Each pole of a 160 A circuit breaker needs a conductor that warms a bimetal in step with the load, giving off about 5 W at 160 A; three poles make 600,000 a year. With depths from the mounting plate and heights from the breaker's lower end, it joins a 10 mm wide copper strap, whose front face is at depth 9.5 mm and which ends at height 34.6 mm, to a 10 mm wide terminal below, whose back face is at depth 22 mm and which ends at height 29.4 mm. Between them it offers the bimetal a level seat at height 33 mm, 5.3 mm deep, with two 2 mm rivets 4 mm apart at depth 16.2 mm, and sits in moulded grooves 14.4 mm apart at their floors and 2.16 mm high; the lower joint passes between steel legs 10.5 mm apart, and the part runs at about 130 °C, with an estimated 610 °C in a rare long overload.

The pole current itself must make the heat, within a very short path. Copper has about a seventeenth of nickel silver's resistance and would hardly warm, so the part is a 2 mm nickel silver strip, stamped and bent into a Z.

Between the two copper laps lie 13.5 mm of strip, 14 mm wide. At 0.29 Ω mm²/m that is 0.29 × 0.0135/28 = 0.14 mΩ. Crowding of the current at the laps should raise it to about 0.19 mΩ, or 0.00019 × 160² = 4.9 W, which a test must confirm.

The level middle is the bimetal's seat, drilled with two 2.1 mm holes. Its 14 mm width also puts both edges into the moulded grooves, which fix its height. At 610 °C the strip would char any moulding that it touches, so a test must show that the grooves still hold the bimetal's height after such an overload. Both ends narrow to 10 mm: the lower one to pass between the steel legs, the upper one to match the strap. The laps are 9.4 and 8.9 mm long, so even the shorter carries on average only 160/89 = 1.8 A/mm² across the joint, though more next to the bends, where the current crowds. Soft solder would melt in the long overload, so both laps must be brazed with a silver alloy that stays solid above 610 °C, such as Ag 145, which begins to melt at 640 °C.

The part in CadQuery (millimetres):

```python
"""Heater.  Its two rivet holes locate the bimetal."""

import cadquery as cq

BOTH = (-1, 1)

HEIGHT = 130
DEPTH = 70
PAD_FACE = 24.5
ROTOR = (21, 76)
STRAP_T = 2.5
STRAP_WIDE = 14
TAIL_WIDE = 10
LOOP_OUT = 12.75
PAD_MID = PAD_FACE - STRAP_T / 2
HEATER_T = 2
HEATER_R = 1.6
HEATER_Z = 32
HEATER_WIDE = (28.8, 36)
HEATER_BEND = HEATER_R + HEATER_T / 2  # both copper laps run up to its bends
HEATER_LAP = (20.5, HEATER_Z - HEATER_BEND)
FOOT = ROTOR[0] - LOOP_OUT + (STRAP_T + HEATER_T) / 2
HEATER_TOP = PAD_MID - (STRAP_T + HEATER_T) / 2
BIMETAL_ROOT = (FOOT + HEATER_T / 2 + HEATER_R, HEATER_Z + HEATER_T / 2)
BIMETAL_HOLES = [(3.1, s * 2) for s in BOTH]
BIMETAL_RIVET = 2


def corner_edges(*points):
    """Selects the edges that stand at two corners of the profile."""
    a, b = [cq.selectors.NearestToPointSelector((x, y, 0)) for x, y in points]
    return a + b


# The edge of the strip, with sharp bends
half = HEATER_T / 2
profile = [
    (FOOT - half, 44),
    (FOOT - half, HEATER_Z - half),
    (HEATER_TOP - half, HEATER_Z - half),
    (HEATER_TOP - half, HEATER_LAP[0]),
    (HEATER_TOP + half, HEATER_LAP[0]),
    (HEATER_TOP + half, HEATER_Z + half),
    (FOOT + half, HEATER_Z + half),
    (FOOT + half, 44),
]

strip = (
    cq.Workplane("XY")
    .polyline(profile)
    .close()
    .extrude(STRAP_WIDE / 2, both=True)
    .edges("|Z")
    .edges(corner_edges(profile[2], profile[6]))
    .fillet(HEATER_R)
    .edges("|Z")
    .edges(corner_edges(profile[1], profile[5]))
    .fillet(HEATER_R + HEATER_T)
)

# Full width across the middle, narrow tails at both ends
width = (
    cq.Workplane("XY")
    .box(DEPTH, HEIGHT, TAIL_WIDE, centered=(False, False, True))
    .union(
        cq.Workplane("XY", origin=(0, HEATER_WIDE[0], 0)).box(
            DEPTH, HEATER_WIDE[1] - HEATER_WIDE[0], STRAP_WIDE, centered=(False, False, True)
        )
    )
)

result = (
    strip.intersect(width)
    .copyWorkplane(cq.Workplane("XZ", origin=(*BIMETAL_ROOT, 0)))
    .pushPoints(BIMETAL_HOLES)
    .circle(BIMETAL_RIVET / 2 + 0.05)
    .cutBlind(HEATER_T + 1)
)
```
